Shoes and chair legs must not get into a serving robot's drive wheel below the skirt. Design the guard round its outer half; 400 a year, one for each side.

Datum: floor under the wheel axle, x forward, y outward from the robot's centreline.

- Tyre: 165 diameter, y 120.5 to 165.5, axle at z 82.5. It moves 10 mm up and down, and up to 4.2 mm forward or 3.4 mm back.
- Chassis underside: z 99, with M4 threads at x ±103, y 143.
- A belly pan continues inboard from y 116.7. Its end walls stand at x ±91 and its bottom at z 49; the guard should carry on that line.
- The side cover's lower flange begins at y 172.5.

The floor is mopped daily. The guard comes off whenever a wheel is changed.

A wall on three sides is enough; the wheel needs the bottom open. I fold it from 1.5 mm DC01, which two vertical bends turn into a U, and powder coat it against mop water.

Outside, the U is 182 mm long and reaches y 172, so it lines up with the pan and stays 0.5 mm inside the cover's flange. The inner end faces lie at x ±89.5. With the tyre fully forward, 89.5 − 82.5 − 4.2 leaves 2.8 mm. The outer wall clears the tyre by 5 mm.

The wall runs from z 49 to 95. Only two feet, each 32 mm wide, rise to the chassis and fold outward for one M4 screw each, driven from below. Stopping the wall short keeps the feet's bends apart from the vertical ones.

The piece is symmetrical front to back, so one shape turned round serves both sides. Its edges are broken 0.3 mm.

CAD program (CadQuery, mm):

```python
"""Wheel guard."""

import cadquery as cq

COVER_T = 1.5
EDGE_BREAK = 0.3  # on the cut edges of panels that a hand meets; brushed on the flat blank
CLEAR = {3: 3.4, 4: 4.5, 5: 5.5, 6: 6.6, 8: 8.4}
CHASSIS_Z = 99
SKIRT_Z = CHASSIS_Z - COVER_T
BELLY_HALF, BELLY_Z, BELLY_Y, GUARD_Y = 91, 49, 117, 172
BELLY_SCREW_X, GUARD_SCREW_Y = 103, 143
SIDES = (1, -1)

x, top, tab = BELLY_HALF, CHASSIS_Z - 2 * COVER_T - 1, 16


def bent_block(half, back, radius):
    """A block from the open front to the back, with its two back corners rounded."""
    return (
        cq.Workplane("XY", origin=(0, BELLY_Y, BELLY_Z))
        .box(2 * half, back - BELLY_Y, top - BELLY_Z, centered=(True, False, False))
        .edges("|Z and >Y")
        .fillet(radius)
    )


def on_outline(edge):
    """True for the long edges of the sheet's outline; not for folds, screw holes or edges across the sheet."""
    c = edge.Center()
    across = abs(edge.Length() - COVER_T) < 1e-3
    wall_fold = c.y > GUARD_SCREW_Y + tab + 1 and BELLY_Z + 1 < c.z < top - 1
    foot_fold_or_hole = abs(c.y - GUARD_SCREW_Y) < 4 and c.z > top + 0.5 and abs(c.x) < BELLY_SCREW_X + 4
    return not (across or wall_fold or foot_fold_or_hole)


guard = bent_block(x, GUARD_Y, 2 * COVER_T).cut(bent_block(x - COVER_T, GUARD_Y - COVER_T, COVER_T))

foot = (
    cq.Workplane("XZ", origin=(0, GUARD_SCREW_Y, 0))
    .moveTo(x, top - 10)
    .lineTo(x, SKIRT_Z - COVER_T)
    .tangentArcPoint((x + COVER_T, SKIRT_Z), relative=False)
    .lineTo(BELLY_SCREW_X + 8, SKIRT_Z)
    .lineTo(BELLY_SCREW_X + 8, CHASSIS_Z)
    .lineTo(x + COVER_T, CHASSIS_Z)
    .tangentArcPoint((x - COVER_T, SKIRT_Z - COVER_T), relative=False)
    .lineTo(x - COVER_T, top - 10)
    .close()
    .extrude(tab, both=True)
)
guard = guard.union(foot).union(foot.mirror("YZ"))

holes = (
    cq.Workplane("XY", origin=(0, 0, SKIRT_Z))
    .pushPoints([(s * BELLY_SCREW_X, GUARD_SCREW_Y) for s in SIDES])
    .circle(CLEAR[4] / 2)
    .extrude(4, both=True)
)
guard = guard.cut(holes)

# the outline is chamfered on both sides of the sheet; screw holes stay square
guard = guard.edges().filter(on_outline).chamfer(EDGE_BREAK)

result = guard
```
